The cast-iron terminal box of a conveyor's drum motor is closed by a cast-iron cover. This part seals the joint between their flat, machined faces.

- Both faces share one outline. From the motor shaft's axis, with y towards the conduit port, its corners lie at (±20, -20), (±39.5, 21) and (±39.5, 67) mm, rounded 12, 12 and 6 mm.
- The rim is 5.5 mm wide, but 10 mm along the port edge at y = 67.
- Four M5 cover screws pass at (±32.5, 60) and (±14, -12.5) mm, in lugs of 6.5 mm radius that blend into the rim with 4 mm radii.
- Tightened, the faces stand 2.5 mm apart.
- The opening inside rim and lugs stays free for wiring.
- The joint must hold to IP66 under plain-water hosing, in air up to 40 °C. Mineral gear oil may be spilled on it during oil changes.
- 600 a year.

A flat gasket fits this joint, because it seals on the machined faces as they are and needs no groove in a 5.5 mm rim. It is die cut from 3 mm NBR sheet, a rubber that stands both water and mineral oil. A steel-rule die cuts outline, opening and holes together, which suits 600 a year.

In the 2.5 mm gap the sheet is squeezed by 0.5 mm, or 0.5 / 3 = 17%. A 2.5 mm sheet would not be squeezed at all.

The rubber covers the whole joint face, so it seals over the full rim width and leaves the wiring opening free. The four holes are 5.5 mm, which clears the M5 screws and still lets them keep the gasket in place.

Water that creeps in under a screw head reaches its hole. Between hole and opening, 6.5 - 2.75 = 3.75 mm of squeezed rubber keeps it out of the box. This narrowest web is wider than the sheet is thick.

The part in FreeCAD (millimetres):

```python
"""Cover gasket."""

import math

import FreeCAD as App
import Part
from FreeCAD import Vector

M5_CLEAR = 5.5
BOX_W, BOX_TOP, BOX_SHOULDER, BOX_R = 79, 67, 21, 6
BOX_BOTTOM, BOX_NECK = -20, 40
GASKET_T = 3
WALL = 6
PORT_WALL = 10
LUG_R = 6.5
COVER_SCREWS = [(-32.5, 60), (32.5, 60), (14, -12.5), (-14, -12.5)]


def upright_edges(shape):
    return [e for e in shape.Edges if e.BoundBox.ZLength > GASKET_T / 2]


def box_outline():
    side = [(BOX_NECK / 2, BOX_BOTTOM), (BOX_W / 2, BOX_SHOULDER), (BOX_W / 2, BOX_TOP)]
    points = [Vector(x, y, 0) for x, y in side + [(-x, y) for x, y in side[::-1]]]
    outline = Part.Face(Part.makePolygon(points + points[:1])).extrude(Vector(0, 0, GASKET_T))
    top = [e for e in upright_edges(outline) if e.CenterOfMass.y > BOX_TOP - 0.01]
    outline = outline.makeFillet(BOX_R, top)
    lower = [e for e in upright_edges(outline) if e.CenterOfMass.y < BOX_SHOULDER + 0.01]
    return outline.makeFillet(2 * BOX_R, lower)


def box_opening():
    """The room inside box and cover, between the screw lugs."""
    base = min(box_outline().Faces, key=lambda f: f.CenterOfMass.z)
    inset = base.OuterWire.makeOffset2D(0.5 - WALL)
    opening = Part.Face(inset).extrude(Vector(0, 0, GASKET_T))
    opening = opening.common(Part.makeBox(
        BOX_W, BOX_TOP - PORT_WALL - BOX_BOTTOM, GASKET_T, Vector(-BOX_W / 2, BOX_BOTTOM, 0)))
    # each lug's seam faces outwards, clear of the opening
    lugs = [
        Part.makeCylinder(LUG_R, GASKET_T, Vector(x, y, 0)).rotated(
            Vector(x, y, 0), Vector(0, 0, 1), 0 if x > 0 else 180)
        for x, y in COVER_SCREWS
    ]
    opening = opening.cut(lugs)
    corners = [
        e for e in upright_edges(opening)
        if any(math.hypot(e.CenterOfMass.x - x, e.CenterOfMass.y - y) < LUG_R + 0.01
               for x, y in COVER_SCREWS)
    ]
    return opening.makeFillet(4, corners)


holes = [Part.makeCylinder(M5_CLEAR / 2, GASKET_T, Vector(x, y, 0)) for x, y in COVER_SCREWS]
gasket = box_outline().cut(box_opening()).cut(holes)

result = gasket
Part.show(result)
```
